Design the end piece for two levelling rods. Each rod is a steel tube, 35 x 4 mm, with one of these welded to each end. The rods keep a robot's load level, so the distance between bearing centres, 1,280 mm on one and 1,350 mm on the other, must be true after welding.

Each end holds a sealed bearing, 30 x 62 x 25 mm. Take the bearing's middle plane as datum. On one side a boss face lies 22.5 mm away, and a hexagon 52 mm across its corners rises from it to 14.5 mm from the datum. On the other side a 40 mm washer sits against the inner ring. The rod swings through 140 degrees and carries 11 kN in push and pull. Quantity: 2,400 a year.

Welding pulls a bored seat out of round and out of place. So the eye is flame-cut from 35 mm S355 plate, welded to its tube, and only then bored, in a jig that sets the distance between the two eyes.

The 62 mm seat is cut from one side and stops at a 5 mm lip, which locates the bearing in the middle of the plate. The lip's bore is 54 mm, so the hexagon turns inside it with 1 mm to spare. At 35 mm thick the eye clears the boss face by 5 mm.

The head is 96 mm across, which leaves 17 mm of steel round the bearing. Across the bore, 11,000/(2 x 17 x 35) = 9 MPa, so strength is no concern. The neck narrows to 40 mm, just wider than the tube, and ends square 72 mm from the centre, where the tube butts against it.

The model, in CadQuery:

```python
"""Rod eye."""

import cadquery as cq


def mirrored(half):
    """The corners of an outline that is symmetric about its x axis."""
    return half + [(x, -y) for x, y in reversed(half)]


LEAD_IN = 0.8
EYE_BEARING_D, EYE_BEARING_W = 62, 25  # BS2-2206-2RS
EYE_W, EYE_D, EYE_LIP = 35, 96, 54
EYE_NECK = 72

r = EYE_D / 2
eye = (
    cq.Workplane("XY")
    .polyline(mirrored([(-r, -r), (20, -r), (49, -20), (EYE_NECK, -20)]))
    .close()
    .extrude(EYE_W / 2, both=True)
)

# the neck runs into the round eye
eye = eye.edges("|Z").filter(lambda e: abs(e.Center().x - 49) < 0.1).fillet(20)
eye = eye.edges("|Z").filter(lambda e: abs(e.Center().y) > r - 0.1).fillet(r - 1)

# bearing seat with a lead-in, and the lip below it
eye = (
    eye.faces(">Z")
    .workplane(origin=(0, 0, 0))
    .cboreHole(EYE_LIP, EYE_BEARING_D, (EYE_W + EYE_BEARING_W) / 2)
)
eye = (
    eye.faces(">Z")
    .edges(cq.selectors.NearestToPointSelector((0, 0, EYE_W / 2)))
    .chamfer(LEAD_IN)
)

result = eye
```
